Under a drone's belly, this part carries a release for fishing line. The datum is straight above the line, level with the faces of the belly's bosses, which stand out about 1 mm: x across, y aft, z up.
- Belly: blind bosses at x ±17, y ±8 for 2.9 mm screws; a moulding scar at y -6.
- Arm: 3 mm thick, in the plane y 0. Its 4 mm pivot pin is at x 34.5, z -15.5. Shut, its top is at z -9. It opens by 110 degrees, and its heel then strikes up to 11 mm above the pivot, with about 1.5 J. Its return spring, on the pin, rests a leg on this part's end at y 11, z -3.5.
- Catch: two 6 mm balls at x -41, z -14, y ±3.8, with 5.8 mm springs behind them, set by M8 screws. Pointers 16 to 22 mm from the arm's plane show the setting.
- Servo: over the balls, with an ear at y 11.8 to 14.3. Its finger, 2.4 mm thick, but 1.3 mm beyond a radius of 23 mm to pass between the balls, turns in the arm's plane about x -41, z 11.5 and reaches 28 mm, down through this part, to push the arm past the balls. Its cover's 2.2 mm thread-forming screws are at x -41, y -9 and 36.5.
- Line pull: 55 N.
- Salt and sand; 2,000 a year.

Balls, pivot and servo must keep their places to one another, so one moulding holds all three. Glass-filled nylon is stiff enough and doesn't rust.

With 55 N at x 0, the balls carry 25 N and the pivot 30 N. Two 13 mm tubes reach 42 mm out from the arm's plane. Their 6.2 mm bores end in cones that let the balls stand out but not fall out. Slides form the bores, and the M8 threads are tapped afterwards. Slots and a five-line scale underneath show the pointers.

The arm runs in a gap that draft widens from 3.2 mm at the belly to 3.5 mm at the pivot. Two cheeks hold its pin at about 1.4 MPa. The heel's knock is the harder load: it lands on a 3 mm end wall, and the cheeks run on as ribs beyond the base's middle to spread it over the screws. A 2.5 mm floor with a 7 mm rim stiffens the rest.

Ribs on top locate the servo's ear, and a pocket 0.8 mm deep clears the scar.

The part in build123d (millimetres):

```python
"""Release base. The datum is at x = 0, y = 0, z = -48.5. Only FEED_Y and the y of RELEASE_SCREWS are counted from 5 mm further aft."""

import math
from build123d import *

def cos(a):
    return math.cos(math.radians(a))


def tan(a):
    return math.tan(math.radians(a))


DOWN = (Align.CENTER, Align.CENTER, Align.MAX)
SIDES = (-1, 1)
DRAFT = 0.6
COVE = 1
CLEAR = 3.2
SMALL_PILOT = 1.8
SERVO_AXIS = 6.1
SERVO_EAR_T = 2.5
SPLINE_TOP = 13.8
RELEASE_Y, RELEASE_TOP, RELEASE_T, RELEASE_RIM, RELEASE_HALF, RELEASE_END = -5, -48.5, 2.5, 7, 14, 30.5
FEED_Y, FEED_POCKET = -11, (8, 0.8)  # the belly's moulding scar, and the width and depth of the pocket that clears it
RELEASE_SCREWS = [(x, RELEASE_Y + y) for x in (-17, 17) for y in (-8, 8)]
BALL_X, BALL_Z, BALL_D, BALL_Y, TUBE_R, TUBE_L, TUBE_BORE, TUBE_GAP = -41, -62.5, 6, 3.8, 6.5, 42, 6.2, 3.5
POINTER_Y = 19
POINTER_T = 1
WHEEL_TRAVEL = 3
WHEEL_THREAD = 17
PIVOT_X = 34.5
PIVOT_Z = -64
ASSIST_TOP = -57.5
GUARD_X, GUARD_R = 40.5, 5.9  # the cheeks' round ends reach past the pivot and cover the arm's heel
STOP_T = 3
CHEEK_ROOT = 44  # the cheeks run out as ribs so far into the base, between the screws' heads, and spread the heel's knock
FINGER_Z = -37
FINGER_T = 2.4
FINGER_SLOT = 31
HOUSING_W = 16.4
HOUSING_SCREWS = (-9, 36.5)


def pin(x, y, start, end, d, draft=DRAFT):
    """An upright round pin or boss, d across at start and wider toward end."""
    way = math.copysign(1, end - start)
    plane = Plane((x, y, start), z_dir=(0, 0, way))
    return Solid.make_cone(d / 2, d / 2 + abs(end - start) * tan(draft), abs(end - start), plane) if draft else Solid.make_cylinder(d / 2, abs(end - start), plane)


def level(part, height, axis=Axis.Z):
    """The edges that lie flat at a height along an axis."""
    return [e for e in part.edges() if all(abs((e @ t).dot(axis.direction) - height) < 0.01 for t in (0, 0.3, 0.6, 1))]


HORN_T = 1.7
RELEASE_SERVO_Y = SPLINE_TOP + HORN_T - FINGER_T / 2  # aft face of the servo's ear
EAR_RIBS = (RELEASE_SERVO_Y - SERVO_EAR_T - 1, RELEASE_SERVO_Y + 1)
TAP_DEPTH, PIN_SEAT = WHEEL_THREAD + 0.5, 4
SHOULDER = (GUARD_X + 6.2, PIVOT_Z + 4)  # widest place of the pivot's cheeks


def tube_bore(side, tapped):
    """Cone that keeps the ball in, bore for ball and spring, and the tension wheel's thread."""
    cone = lambda y: BALL_D / 2 / cos(30) - (BALL_Y - y) * tan(30)
    with BuildPart() as bore:
        with BuildSketch():
            wide = BALL_Y - (BALL_D / 2 / cos(30) - TUBE_BORE / 2) / tan(30)
            mouth, start = 4 if tapped else 3.4, TUBE_L - TAP_DEPTH
            Polygon((0, 1), (cone(1), 1), (TUBE_BORE / 2, wide), (TUBE_BORE / 2 + 0.17, start - 2.5), (3.4, start - 2.5), (3.4, start), *([(mouth, start)] * tapped), (mouth, TUBE_L + 1), (0, TUBE_L + 1), align=None)
        revolve(axis=Axis.Y)
    return bore.part.rotate(Axis.Z, 90 - 90 * side).translate((BALL_X, 0, BALL_Z))


machined = True

left, right, under, floor = BALL_X - HOUSING_W / 2, BALL_X + HOUSING_W / 2, RELEASE_TOP - RELEASE_T, BALL_Z + TUBE_R - 0.9
with BuildPart() as cheeks:
    with BuildSketch(Plane.XZ):
        Polygon((RELEASE_END - CHEEK_ROOT, RELEASE_TOP), (PIVOT_X - 2, PIVOT_Z - GUARD_R), (GUARD_X + 5.95, PIVOT_Z), SHOULDER, (RELEASE_END, RELEASE_TOP), align=None)
        with Locations(((PIVOT_X + GUARD_X) / 2, PIVOT_Z)):
            SlotCenterToCenter(GUARD_X - PIVOT_X, 2 * GUARD_R)
    extrude(amount=6, both=True)
    with BuildSketch(Plane.XY.offset(RELEASE_TOP)):
        with GridLocations(0, TUBE_GAP + 2.7, 1, 2):
            Rectangle(4 * PIVOT_X, 3)
    extrude(amount=-20, taper=DRAFT, mode=Mode.INTERSECT)
with BuildPart() as base:
    with BuildSketch(Plane.XY.offset(RELEASE_TOP)):
        with Locations(((left + RELEASE_END) / 2, 0)):
            RectangleRounded(RELEASE_END - left, 2 * RELEASE_HALF, 2)
    extrude(amount=-RELEASE_RIM, taper=1)
    with BuildSketch(Plane.XY.offset(under)):
        with Locations(((right + RELEASE_END) / 2 - 1.5, 0)):
            RectangleRounded(RELEASE_END - right - 2, 2 * RELEASE_HALF - 4.5, 1.5)
    extrude(amount=-RELEASE_RIM, taper=-1, mode=Mode.SUBTRACT)
    fillet(level(base, under), COVE)
    with BuildSketch(Plane.XY.offset(RELEASE_TOP)):  # seat of the servo housing
        with Locations((BALL_X, (HOUSING_SCREWS[1] + 4) / 2)):
            RectangleRounded(HOUSING_W, HOUSING_SCREWS[1] + 4, 3)
    extrude(amount=-RELEASE_T)
    with BuildSketch(Plane.XZ):  # the two ball tubes
        Polygon(*[(BALL_X + u * (TUBE_R + (z - BALL_Z) * tan(1)), z) for u, z in ((1, BALL_Z), (1, RELEASE_TOP), (-1, RELEASE_TOP), (-1, BALL_Z))], align=None)
        with Locations((BALL_X, BALL_Z)):
            Circle(TUBE_R)
    extrude(amount=TUBE_L, both=True)
    ribs = [-TUBE_L + 1, HOUSING_SCREWS[0], -TUBE_GAP / 2 - 1, TUBE_GAP / 2 + 1, *EAR_RIBS, TUBE_L - 1]
    with BuildSketch(Plane.XY.offset(RELEASE_TOP)) as pockets:  # cored out above the bores
        for a, b in zip(ribs, ribs[1:]):
            a, b = a + (2.1 if a in HOUSING_SCREWS else 0.9), b - (2.1 if b in HOUSING_SCREWS else 0.9)
            if a * b > 0:
                with Locations((BALL_X, (a + b) / 2)):
                    Rectangle(2 * TUBE_R - 3.6, b - a)
        with Locations((BALL_X, HOUSING_SCREWS[1] + 2)):  # boss for the housing's rear screw
            SlotCenterToCenter(4, 4.4, rotation=90, mode=Mode.SUBTRACT)
        fillet([v for v in pockets.vertices() if abs(v.X - BALL_X) > TUBE_R - 2 or v.Y > TUBE_L - 2], COVE + 0.2)
    extrude(amount=floor - RELEASE_TOP, taper=1, mode=Mode.SUBTRACT)
    fillet(level(base, floor), COVE - 0.1)
    with BuildSketch(Plane.XY.offset(RELEASE_TOP)):  # the servo stands on these, its ear between them
        with Locations(*[(BALL_X, y) for y in EAR_RIBS]):
            Rectangle(2 * TUBE_R - 2, 1.8)
    extrude(amount=FINGER_Z - SERVO_AXIS - RELEASE_TOP, taper=DRAFT)
    with BuildSketch(Plane.XY.offset(RELEASE_TOP)):  # gap for finger and arm
        with Locations((BALL_X - TUBE_R + 2, 0)):
            Rectangle(FINGER_SLOT, TUBE_GAP - 0.3, align=(Align.MIN, Align.CENTER))
    extrude(amount=-25, taper=-DRAFT, mode=Mode.SUBTRACT)
    with BuildSketch(Plane.XY.offset(RELEASE_TOP - 4)):
        with Locations((BALL_X - TUBE_R, 0)):
            Rectangle(8, TUBE_GAP - 0.3 + 8 * tan(DRAFT))
    extrude(amount=-21, taper=-DRAFT, mode=Mode.SUBTRACT)
    add(cheeks.part)
    with BuildSketch(Plane.XY.offset(RELEASE_TOP)):  # the end wall runs down between the cheeks: the shut arm stops under it, the open arm's heel on its face
        with Locations((RELEASE_END, 0)):
            Rectangle(STOP_T, TUBE_GAP + 1, align=(Align.MAX, Align.CENTER))
    extrude(amount=ASSIST_TOP - RELEASE_TOP, taper=1)
    add([tube_bore(side, machined) for side in SIDES], mode=Mode.SUBTRACT)
    for side in SIDES:  # the pointer's slot and its scale
        with BuildSketch(Plane.XY.offset(BALL_Z - 2)):
            with Locations((BALL_X, side * (POINTER_Y + POINTER_T / 2))):
                Rectangle(1.8, 2 * WHEEL_TRAVEL + POINTER_T + 0.2)
        extrude(amount=-TUBE_R, taper=-1, mode=Mode.SUBTRACT)
        with Locations((BALL_X + 2, side * (POINTER_Y + POINTER_T / 2), BALL_Z - TUBE_R + 0.7)):
            with GridLocations(0, WHEEL_TRAVEL / 2, 1, 5):
                Box(3, 0.5, 2, align=DOWN, mode=Mode.SUBTRACT)
    pocket = pin(0, FEED_Y - RELEASE_Y, RELEASE_TOP - FEED_POCKET[1], RELEASE_TOP + 1, FEED_POCKET[0])
    add(pocket.fillet(COVE / 2, level(pocket, RELEASE_TOP - FEED_POCKET[1])), mode=Mode.SUBTRACT)
    add([pin(x, y - RELEASE_Y, RELEASE_TOP + 1, under - 1, CLEAR, 0) for x, y in RELEASE_SCREWS], mode=Mode.SUBTRACT)
    add([pin(BALL_X, y, RELEASE_TOP + 1, RELEASE_TOP - 8, SMALL_PILOT, 0) for y in HOUSING_SCREWS], mode=Mode.SUBTRACT)
    if machined:
        with Locations(Pos(PIVOT_X, 0, PIVOT_Z) * Rot(90, 0, 0)):
            Cylinder(PIN_SEAT / 2, 20, mode=Mode.SUBTRACT)

result = base.part
```
